Under a garden tractor's seat, this piece joins the flat seat pan to its front hinge, so that the seat can tip 60 degrees forward. The hinge axis is the datum. The pan's underside lies 30 mm above it, and four M8 screws go up into the pan, 40 and 150 mm behind the axis and 70 mm either side of the middle. The driver must be able to move the seat at least 35 mm fore and aft on those screws. The seat switch moves with the pan: its round 36 mm bezel, on the middle line and centred 215 mm behind the axis, stands 8 mm below the pan's underside. Two fixed ears stand with inner faces 217 mm apart. Shoulder screws pass through them from outside, and their M8 threads go through this piece into nuts. The floor is 63 mm below the axis. A driver on the front edge puts 1,100 N on the hinge. Outdoors, 100,000 a year.

A flat top for the pan and two cheeks for the hinge make a channel, open downward, stamped and folded from 3 mm S235 and painted black. It is 215.4 mm wide outside, which leaves 0.8 mm to each ear.

The four holes in the top are slots, 50 × 9 mm, which let the seat slide 42 mm, 21 mm each way. The rear edge of the top has a notch in the middle, 44 mm wide and 18 mm deep, because the seat switch's bezel would meet a straight edge after 7 mm of forward travel. The seat would then slide only 28 mm, 7 mm short of the need. With the seat right forward the bezel stands 14 mm into the notch, which clears it by 4 mm. The cheeks have 8.3 mm holes for the shoulder screws' threads; each shoulder seats against the cheek and turns in the ear.

The cheeks are 48 mm deep at the hinge and taper to 20 mm at the rear, where little load remains. With the seat slid right back, the front screws stand 61 mm behind the axis. There the load gives 1,100 × 0.061 = 67 N·m on two cheeks 40.6 mm deep, or 41 MPa, against the 235 MPa at which S235 yields. In front they end 20 mm ahead of the axis with a rounded lower corner, which swings clear of the floor as the seat tips.

The model, in OpenSCAD:

```openscad
/*
Pivot plate.

The origin lies on the ground under the middle of the tractor's rear axle, with x forward and z up.
The hinge axis runs along y at x = 260, z = 682.
*/

$fn = 96;
eps = 0.01;

SIDES = [-1, 1];
PLATE = 3;
CLEAR = 9;
PIVOT_BOLT = 8.3;
SEAT_Z = 715;
SEAT_PIVOT = [260, 682];
MOUNT_Y = 110;
PAN_Z = SEAT_Z - PLATE;
SEAT_SCREWS = [for (x = [110, 220], s = SIDES) [x, s * 70]];

PLATE_Y = MOUNT_Y - PLATE / 2 - 0.8;

// direction of the sloping lower edge's outward normal
SLOPE_NORMAL = 270 - atan2(692 - 664, 245 - 70);

// points of a fillet at corner p, between edges whose outward normals point along a0 and a1
function fillet(p, r, a0, a1, steps = 24) =
    let (
        mid = (a0 + a1) / 2,
        c = p - r / cos((a1 - a0) / 2) * [cos(mid), sin(mid)]
    )
    [for (i = [0:steps]) let (a = a0 + (a1 - a0) * i / steps) c + r * [cos(a), sin(a)]];

// bar along x with its two upper edges rounded
module rounded_bar(half_width, top, r) {
    translate([70 - eps, 0, 0])
        rotate([90, 0, 90])
            linear_extrude(210 + 2 * eps)
                hull() {
                    for (s = SIDES)
                        translate([s * (half_width - r), top - r])
                            circle(r);
                    translate([-half_width, 660])
                        square([2 * half_width, 1]);
                }
}

// bends have an inner radius of one thickness
module inside() {
    rounded_bar(PLATE_Y - PLATE, PAN_Z - PLATE, PLATE);
}

module side_profile() {
    polygon(concat(
        [[70, PAN_Z + 1]],
        fillet([70, 692], 4, 180, SLOPE_NORMAL),
        fillet([245, 664], 10, SLOPE_NORMAL, 270),
        fillet([280, 664], 12, 270, 360),
        [[280, PAN_Z + 1]]
    ));
}

module plate() {
    difference() {
        intersection() {
            rotate([90, 0, 0])
                linear_extrude(2 * MOUNT_Y, center = true)
                    side_profile();
            rounded_bar(PLATE_Y, PAN_Z, 2 * PLATE);
        }
        inside();
    }
}

// the seat slides to suit the driver
module slots() {
    for (p = SEAT_SCREWS)
        translate([p[0], p[1], PAN_Z - PLATE - eps])
            linear_extrude(PLATE + 2 * eps)
                hull()
                    for (s = SIDES)
                        translate([s * (50 - CLEAR) / 2, 0])
                            circle(d = CLEAR);
}

module pivot() {
    translate([SEAT_PIVOT[0], 0, SEAT_PIVOT[1]])
        rotate([90, 0, 0])
            cylinder(d = PIVOT_BOLT, h = 2 * MOUNT_Y, center = true);
}

// the seat switch's bezel slides into the rear edge
module notch() {
    translate([70, 0, PAN_Z])
        linear_extrude(4 * PLATE, center = true)
            hull() {
                translate([-18, -22])
                    square([18, 44]);
                for (s = SIDES)
                    translate([18 - 6, s * (22 - 6)])
                        circle(6);
            }
}

difference() {
    plate();
    slots();
    pivot();
    notch();
}
```
